- Job: the fixed pedestal of a table-top robot arm. It carries the base joint and houses the supply sockets. 800 a year.
- Datum: underside z = 0, on the upright axis; angles from +x.
- Below: a flat plate with five M5 threads on a 110 mm circle (first at 0°) and two 6 mm dowels on the same circle at 36° and 180°, standing 4 mm high. Other screw heads come within 72 mm of the axis.
- Above, at z = 119: a joint 92 mm across. Its 74 mm spigot is 6 mm long, and a 73.4 mm body hangs 43 mm down, with a board and wires below. Eight M4 screws on an 82 mm circle, first at −51.5°, reach 9 mm down; a 3 mm dowel at −29° reaches 3.5 mm.
- On the +x side: a socket panel with a hollow back of 46 mm radius, held by M3 screws at z = 17 and 39. Socket flanges of 24 and 19 mm pass inward at y = −17 and +17, z = 28.
- Load: 130 N m of tilting moment, any direction. Indoors, in view.

Nearly everything here is round about one axis, so the column is turned from 6061-T6, then drilled and milled. It needs no mould.

The outside is 92 mm, flush with the joint and fitting the panel's hollow. A 4 mm wall leaves an 84 mm bore for board and wires. Through the two socket openings, the weakest section, 130 N m gives about 10 MPa before the holes' own stress peaks.

At the top the bore narrows to 74 mm over 15 mm. That centres the spigot and makes a 9 mm thick ring for the M4 threads, which are 10.5 mm deep for the screws' 9. A cone leads from the ring into the thin wall.

The foot is 126 mm across and 9 mm thick, clear of the neighbouring screw heads. Counterbores 5 mm deep sink the M5 heads flush. The socket openings are 1 mm wider than the flanges, so the sockets go in ready mounted on their panel.

CAD program (CadQuery, mm):

```python
"""Column."""

import cadquery as cq

SHOULDER_HEIGHT = 267
LARGE_D, LARGE_BAND, LARGE_SEAT = 92, 36, 74
MOUNT_N, MOUNT_PCD, MOUNT_M, MOUNT_PITCH = 8, 82, 4, 0.7
J1_FACE = -112
CLOCK = -74  # the base joint's screws and dowel are turned so far about the upright axis
PIN_FIT = 0.03
CLOCK_PIN = 3.5  # the base joint's dowel stands so far out of its underside, and sets its angle on the column
FOOT_D, FOOT_T, FOOT_PCD = 126, 9, 110
COLUMN_WALL = 4
COLUMN_H = SHOULDER_HEIGHT + J1_FACE - LARGE_BAND
PANEL_X = 49
SOCKET_Y, SOCKET_Z = 17, 28
FOOT_DOWELS = (36, 180)
PANEL_SCREWS = (17, 39)
POWER_FLANGE = 24
SIGNAL_FLANGE = 19
RING = 10
CLEARANCE_M5 = 5.5


def spaced(count, start=0):
    return [start + 360 * k / count for k in range(count)]


def blind_hole(d, depth, core, runout):
    """A tapped or reamed hole down from the origin, with its core drilled deeper by the runout."""
    bottom = -depth - runout
    return (
        cq.Workplane("XZ")
        .polyline([(0, 0), (d / 2, 0), (d / 2, -depth), (core, -depth), (core, bottom), (0, bottom - 0.364 * core)])
        .close()
        .revolve(360, (0, 0, 0), (0, 1, 0))
    )


def tapped(d, pitch, depth):
    return blind_hole(d, depth, (d - pitch) / 2, 3 * pitch)


def reamed(d, depth):
    return blind_hole(d, depth, d / 2 - 0.1, 1)


def cut_ring(body, tool, radius, angles, z):
    """Cuts the tool into the body at places on a circle."""
    for a in angles:
        body = body.cut(tool.translate((radius, 0, z)).rotate((0, 0, 0), (0, 0, 1), a))
    return body


r, seat = LARGE_D / 2, LARGE_SEAT / 2

column = (
    cq.Workplane("XZ")
    .polyline([
        (seat, COLUMN_H), (r, COLUMN_H), (r, FOOT_T), (FOOT_D / 2, FOOT_T), (FOOT_D / 2, 0), (r - COLUMN_WALL, 0),
        (r - COLUMN_WALL, COLUMN_H - 20), (seat, COLUMN_H - 15),
    ])
    .close()
    .revolve(360, (0, 0, 0), (0, 1, 0))
)
column = column.edges("%CIRCLE").edges(cq.selectors.RadiusNthSelector(-1)).edges(">Z").chamfer(1)
column = column.faces("<Z").edges().chamfer(0.5)
column = column.faces(">Z").edges(cq.selectors.RadiusNthSelector(0)).chamfer(0.5)
column = column.faces(">Z").edges(cq.selectors.RadiusNthSelector(-1)).chamfer(0.3)

# base joint's screws and dowel
column = cut_ring(column, tapped(MOUNT_M, MOUNT_PITCH, RING + 0.5), MOUNT_PCD / 2,
                  spaced(MOUNT_N, 180 / MOUNT_N + CLOCK), COLUMN_H)
column = cut_ring(column, reamed(3 + PIN_FIT, CLOCK_PIN + 0.5), MOUNT_PCD / 2, [360 / MOUNT_N + CLOCK], COLUMN_H)

# foot screws and dowels
column = (
    column.copyWorkplane(cq.Workplane("XY", origin=(0, 0, FOOT_T)))
    .polarArray(FOOT_PCD / 2, 0, 360, 5)
    .cboreHole(CLEARANCE_M5, 9.5, 5)
)
foot_dowel = reamed(6 + PIN_FIT, 4.5).rotate((0, 0, 0), (1, 0, 0), 180)
column = cut_ring(column, foot_dowel, FOOT_PCD / 2, FOOT_DOWELS, 0)

# panel screws
column = column.cut(
    cq.Workplane("YZ", origin=(r, 0, 0))
    .pushPoints([(0, z) for z in PANEL_SCREWS])
    .circle(3 / 2)
    .extrude(-(COLUMN_WALL + 0.2))
)

# room round each socket's flange
for y, flange in ((-SOCKET_Y, POWER_FLANGE), (SOCKET_Y, SIGNAL_FLANGE)):
    column = column.cut(cq.Workplane("YZ").center(y, SOCKET_Z).circle((flange + 1) / 2).extrude(PANEL_X))

result = column
```
